- The bladed half of a suction fan: 3.3 kPa at 22,000 rpm, turning anticlockwise seen from above, in damp air.
- Datum: lower end of the motor's shaft, heights upward.
- Steel hub on the shaft: 7 mm across, from 0 to 7.7 mm, with a 1.5 mm wide groove at mid-length. It comes ready made.
- Shroud below: inner face at -1.3 mm, eye 22.7 mm across. Grooves 0.7 mm deep, cut to suit the blades, take their edges. The two become one rotor.
- Housing: bore at least 72.6 mm, roof at 10.2 mm. The motor's 13 mm boss ends at 8.5 mm; its two screw heads, 12.5 mm from the axis, reach down to 7.6 mm.
- The finished rotor is balanced to G6.3 by removing material, so leave some for that.
- Quantity: 50,000 a year.

Pressure comes from tip speed. At 68 mm across the blade tips run at 77 m/s, and 3.3 kPa is then 46% of 1.2 x 77², a fair demand on a small shrouded wheel. It leaves at least 2.3 mm to the housing.

Spinning stresses the rim by about 1,360 x 78² = 8 MPa. Glass-filled nylon carries that and keeps its shape when warm. It is moulded round the steel hub and gated on the boss beside it, so that it fills evenly.

Nine backward-curved blades stand under a 1.6 mm plate. They taper from 1.3 to 1.1 mm and draw straight out. Each ends in a 0.3 mm ridge, which melts in the shroud's groove when the two are welded by ultrasound.

A rim 1.5 mm wide and 1.2 high on the back of the plate is there to be nicked for balance.

The model, in CadQuery:

```python
"""Impeller. z = 0 is the underside of the plate, 4.7 mm above the lower end of the motor's shaft."""

import math
import cadquery as cq

ROOT = 0.8
RIB_ROOT = 0.6
DRAFT = 0.7
IMPELLER_D, EYE_D, BLADES, BLADE = 68, 22.6, 9, 1.2
BLADE_H = 6
PLATE = 1.6
BLADE_GROOVE = 0.7
DIRECTOR = 0.3
TRIM_RIM = (1.5, 1.2)
BOSS_LOW, BOSS_TOP, INSERT_D = -4.7, 3, 7  # the impeller's boss and its steel hub, which ends flush with the shaft
INSERT_GROOVE_D, INSERT_GROOVE_W = 6.2, 1.5


def tan(degrees):
    return math.tan(math.radians(degrees))


def polar(r, degrees):
    a = math.radians(degrees)
    return cq.Vector(r * math.cos(a), r * math.sin(a), 0)


def make_blades(width, z, height, taper):
    """Blades that curve backward for a fan turning anticlockwise."""
    spots = [polar(r, a) for r, a in ((EYE_D / 2 + 2, 0), (23, -37), (IMPELLER_D / 2 - 1.4, -60))]
    arc = cq.Edge.makeThreePointArc(*spots)
    centre = arc.arcCenter()
    sides = [(p - centre).normalized() * (width / 2) for p in spots]
    inner = [p - s for p, s in zip(spots, sides)]
    outer = [p + s for p, s in zip(spots, sides)]
    blade = (
        cq.Workplane("XY", origin=(0, 0, z))
        .moveTo(inner[0].x, inner[0].y)
        .threePointArc(inner[1], inner[2])
        .threePointArc(spots[2] + arc.tangentAt(1) * (width / 2), outer[2])
        .threePointArc(outer[1], outer[0])
        .threePointArc(spots[0] - arc.tangentAt(0) * (width / 2), inner[0])
        .close()
        .extrude(height, taper=taper)
        .val()
    )
    return cq.Workplane("XY").polarArray(0, 0, 360, BLADES).eachpoint(lambda loc: blade.moved(loc))


BLADE_TIP_Z = DIRECTOR - BLADE_H - BLADE_GROOVE
BLADE_TIP = BLADE + 0.1 + 2 * BLADE_TIP_Z * tan(DRAFT)  # its width, less the draft


def make_impeller_hub():
    """Knurled and grooved, and moulded into the impeller. A flat ram presses it on the 540 motor's shaft, and stops on the shaft's end."""
    land = (BOSS_TOP - BOSS_LOW - INSERT_GROOVE_W) / 2
    return (
        cq.Workplane("XY", origin=(0, 0, BOSS_LOW))
        .circle(INSERT_D / 2)
        .extrude(land)
        .faces(">Z")
        .workplane()
        .circle(INSERT_GROOVE_D / 2)
        .extrude(INSERT_GROOVE_W)
        .faces(">Z")
        .workplane()
        .circle(INSERT_D / 2)
        .extrude(land)
    )


# the plate with its rim, and the upper boss
rim_recess = (
    cq.Workplane("XY", origin=(0, 0, PLATE))
    .circle(IMPELLER_D / 2 - TRIM_RIM[0])
    .extrude(TRIM_RIM[1])
)
upper_boss = (
    cq.Workplane("XY", origin=(0, 0, PLATE))
    .circle((INSERT_D + 4) / 2)
    .extrude(BOSS_TOP - PLATE, taper=DRAFT)
)
impeller = (
    cq.Workplane("XY")
    .circle(IMPELLER_D / 2)
    .extrude(PLATE + TRIM_RIM[1])
    .cut(rim_recess)
    .union(upper_boss)
    .edges(
        cq.selectors.BoxSelector(
            (-IMPELLER_D, -IMPELLER_D, PLATE - 0.1), (IMPELLER_D, IMPELLER_D, PLATE + 0.1), boundingbox=True
        )
    )
    .fillet(ROOT)
)

# the blades and the lower boss, with fillets where they meet the plate
lower_boss = cq.Workplane("XY").circle((INSERT_D + 5.5) / 2).extrude(BOSS_LOW, taper=12)
inside = IMPELLER_D / 2 - 0.5
impeller = (
    impeller.union(make_blades(BLADE + 0.1, 0, BLADE_TIP_Z, DRAFT))
    .union(lower_boss)
    .edges(cq.selectors.BoxSelector((-inside, -inside, -0.1), (inside, inside, 0.1), boundingbox=True))
    .fillet(RIB_ROOT)
)

impeller = impeller.union(make_blades(BLADE_TIP - 0.2, BLADE_TIP_Z, -DIRECTOR, 40)).cut(make_impeller_hub())

result = impeller
```
